- Takes the tug of a water supply hose, so that it doesn't reach the valve.
- Datum: fixing screw axis on the outer side face of a 30 mm profile rail; x outward, y along the rail, z up. The rail's top is at z = 15.
- Fixing: M6 × 12 button screw into a slot nut 16 mm long, whose thread starts 1 mm behind the face. The slot is 8.2 mm wide, along y at z = 0.
- Hose: 6 mm outside, soft. It crosses the rail along x, just above its top.
- A separate cap, from x = 4 to x = 13, presses the hose from above with a 6 mm groove, 2.7 mm deep. Two M4 × 12 screws hold it, at x = 8.5 and y = ±13, through 5 mm of cap.
- Pull on the hose: 100 N outward.
- Don't stand out more than 15 mm, so that the wheels, at 16 mm, stay the widest point.
- Wet, outdoors. 60 a year.

The hose runs above the rail and the screw sits in its side, so the piece is an L: a 5 mm foot on the rail's face with a block on top, 13 mm deep and 36 mm long. It is milled from 6061-T6.

The block ends at z = 18. Half a 6 mm bore is cut across it, centred 0.3 mm above the top face. The groove is thus 2.7 mm deep, less than half the hose, and the cap squeezes the hose as it closes. The groove's bottom is at z = 15.3, so the hose just clears the rail. Two M4 threads run down through the block for the cap's screws.

A 100 N pull on the clamp itself would bend the foot at its screw hole: 100 × 18.3 = 1,830 N·mm on a section 29 mm wide and 5 mm thick, or 15 MPa.

The foot would bear that, but the grooves alone can't hold the hose. They leave 17.6 mm round a hose that measures 18.8 mm, or 6% less. A soft 6 × 4 mm hose, taken at 20 MPa, then presses with 0.4 MPa on 160 mm² of groove, and at a friction of 0.3 it slips at about 20 N. A 4 mm support sleeve inside it wouldn't be enough: 100 N stretches the hose's 15.7 mm² of wall by a third, to 11.9 mm², and sleeve and grooves leave 12.1 mm². So the hose gets a woven hose grip of stainless wire, 100 mm long, outside the clamp. Its eye, 12 mm across and 1 mm thick, goes under the head of the M6 screw with its neck down, 1 mm clear of the block above. The screw keeps 5 mm of thread in the nut. The hose is left slack between clamp and grip, so the pull goes into the screw and not into the clamp. Beyond the block's 13 mm only the soft hose stands out, with the grip on it. The grip tightens as the hose thins, and at the same friction it needs only 100 / (0.3 × 1,880 mm²) = 0.18 MPa. A soft hose slackens with time, so pull a wet one to 100 N after a day in the grip.

Two 8 mm tongues, one on each side of the nut, sit in the slot and stop the clamp turning about its single screw.

The part in CadQuery (millimetres):

```python
"""Hose clamp. Grips the supply hose. Its face on the rail is x = 0, with the screw at the origin. Outward is -X here."""

import cadquery as cq

SIDES = (-1, 1)  # near and far, or left and right
CLEAR = {2.5: 2.9, 3: 3.4, 4: 4.5, 5: 5.5, 6: 6.6}
TONGUE, TONGUE_HIGH = 8, 2
NUT_LENGTH = 16
HOSE_FOOT = 5
HOSE_CLAMP_L = 36
HOSE_CLAMP_W = 13
HOSE_CLAMP_TOP = 18
HOSE_SCREW_Y = 13
HOSE_D = 6
HOSE_PINCH = 0.3

clamp = (
    cq.Workplane("XZ")
    .polyline([(0, -7), (0, HOSE_CLAMP_TOP), (-HOSE_CLAMP_W, HOSE_CLAMP_TOP), (-HOSE_CLAMP_W, 7), (-HOSE_FOOT, 7), (-HOSE_FOOT, -7)])
    .close()
    .extrude(HOSE_CLAMP_L / 2, both=True)
)

# the eye of the hose's wire grip goes under this screw's head
clamp = clamp.cut(cq.Workplane("YZ").circle(CLEAR[6] / 2).extrude(-HOSE_FOOT))

hose = cq.Workplane("YZ").center(0, HOSE_CLAMP_TOP + HOSE_PINCH).circle(HOSE_D / 2).extrude(-HOSE_CLAMP_W)
clamp = clamp.cut(hose)

tongue_start, tongue_end = NUT_LENGTH / 2 + 2, HOSE_CLAMP_L / 2
tongues = (
    cq.Workplane("YZ")
    .pushPoints([(s * (tongue_start + tongue_end) / 2, 0) for s in SIDES])
    .rect(tongue_end - tongue_start, TONGUE)
    .extrude(TONGUE_HIGH)
)
clamp = clamp.union(tongues)

screws = (
    cq.Workplane("XY", origin=(0, 0, HOSE_CLAMP_TOP))
    .pushPoints([(-HOSE_CLAMP_W / 2 - 2, s * HOSE_SCREW_Y) for s in SIDES])
    .circle(4 / 2)
    .extrude(-(HOSE_CLAMP_TOP - 7))
)
clamp = clamp.cut(screws)

result = clamp
```
